- Closes the left end of a chest freezer's lid, which is then filled with polyurethane foam. The cavity must be tight enough to hold the rising foam.
- It meets the cut edge of a 1.2 mm steel skin. The skin's outside is 806 mm deep, 50 mm high in front and 84 mm high from 175 mm back. Its outer corner radii are 6.2 mm at both ends of the slope and 3.2 mm elsewhere.
- Along the front and back, the skin has lower flanges 18 mm wide.
- A 1 mm laminate sheet forms the lid's underside. Its edge lies 6.8 mm inward from the skin's cut edge, and it needs support and a sealing face from below.
- The gasket presses on the laminate from 26.3 mm inward. Steel there would carry heat past the seal.
- Room air; wiped with detergent and 70% ethanol.
- Yearly need: 400.

This plate has two jobs: to close the skin's open end and to carry one edge of the laminate. One laser-cut sheet of 1.2 mm DC01 with a single fold does both. It matches the skin in thickness and steel, so the two weld evenly, and it is powder coated with it.

- **Outline:** it follows the skin's outer contour, so the plate covers the cut edge and the weld runs along the corner.
- **Flange:** folded inward at the bottom, 18 mm wide over the plate's outer face. It laps the laminate by 10 mm, enough for a bead of sealant, and ends 9.5 mm before the gasket. A flange of 30 mm would reach the seal and conduct heat.
- **Corners:** the flange stops 0.6 mm short of the skin's front and back flanges. The same narrow gaps, cut 2.5 mm up into the plate, relieve the ends of the fold. Sealant closes them before foaming.

CAD program (build123d, mm):

```python
"""Left lid end. x runs inward from its outer face, 1.2 outside the skin's cut edge; y from the lid's front, z from its lower edge."""

from build123d import *

DEPTH = 806
BOTTOM = 25  # the cabinet's ground clearance
RIM = BOTTOM + 800
TOP = RIM + 102
SHEET = 1.2
BEND = 2 * SHEET  # outer radius of a fold
LID_Z = RIM + 18
LID_H, NOSE_H, SLOPE_RUN, LID_FLANGE = TOP - LID_Z, 50, 175, 18
EDGE_R, NOSE_R = 2, 5
FACES = {"X": (Plane.YZ, 1), "Y": (Plane.XZ, -1), "Z": (Plane.XY, 1)}


def cut(tool):
    add(tool, mode=Mode.SUBTRACT)


def along(axis, section, start, end):
    """A sketch, extruded along an axis. It is drawn in y, z for X; x, z for Y; x, y for Z."""
    plane, way = FACES[axis]
    return Part([Solid.extrude(plane.offset(way * start) * face, plane.z_dir * way * (end - start)) for face in section.faces()])


def outline(points):
    """A polygon; a third number rounds that corner."""
    with BuildSketch() as s:
        with BuildLine():
            Polyline([q[:2] for q in points], close=True)
        make_face()
        for q in points:
            if len(q) == 3:
                fillet(s.vertices().sort_by_distance(q[:2])[0], q[2])
    return Sketch([f if f.normal_at().Z > 0 else -f for f in s.faces()])


def strip(points, t, radii=None):
    """The section of a folded sheet. The points follow one face; the metal lies to their left."""
    q = [Vector(v) for v in points]
    left = [(b - a).normalized().rotate(Axis.Z, 90) for a, b in zip(q, q[1:])]
    middle = [v + (m + n) * (t / 2 / (1 + m.dot(n))) for v, m, n in zip(q, left[:1] + left, left + left[-1:])]
    with BuildSketch() as s:
        with BuildLine():
            FilletPolyline(middle, radius=[r + t / 2 for r in radii or [t] * (len(q) - 2)])
        trace(line_width=t)
    return s.sketch


def pattern(sketch, spots):
    return Sketch([Pos(spot) * sketch.face() for spot in spots])


def pads(axis, spots, w, h, start, end, r=0):
    with BuildSketch() as s:
        RectangleRounded(w, h, r) if r else Rectangle(w, h)
    return along(axis, pattern(s.sketch, spots), start, end)


def block(x, y, z):
    return pads("Z", [(sum(x) / 2, sum(y) / 2)], x[1] - x[0], y[1] - y[0], *z)


LID_EDGE = [(DEPTH, 0, EDGE_R), (DEPTH, LID_H, EDGE_R), (SLOPE_RUN, LID_H, NOSE_R), (0, NOSE_H, NOSE_R), (0, 0, EDGE_R)]


def lid_outline():
    return outline([(y, z, r + SHEET) for y, z, r in LID_EDGE])


with BuildPart() as p:
    add(along("X", lid_outline(), 0, SHEET))
    cut(block((0, SHEET), (LID_FLANGE, DEPTH - LID_FLANGE), (0, BEND + 0.1)))
    add(along("Y", strip([(0, 10), (0, 0), (LID_FLANGE, 0)], SHEET), LID_FLANGE + 0.6, DEPTH - LID_FLANGE - 0.6))

result = p.part
```
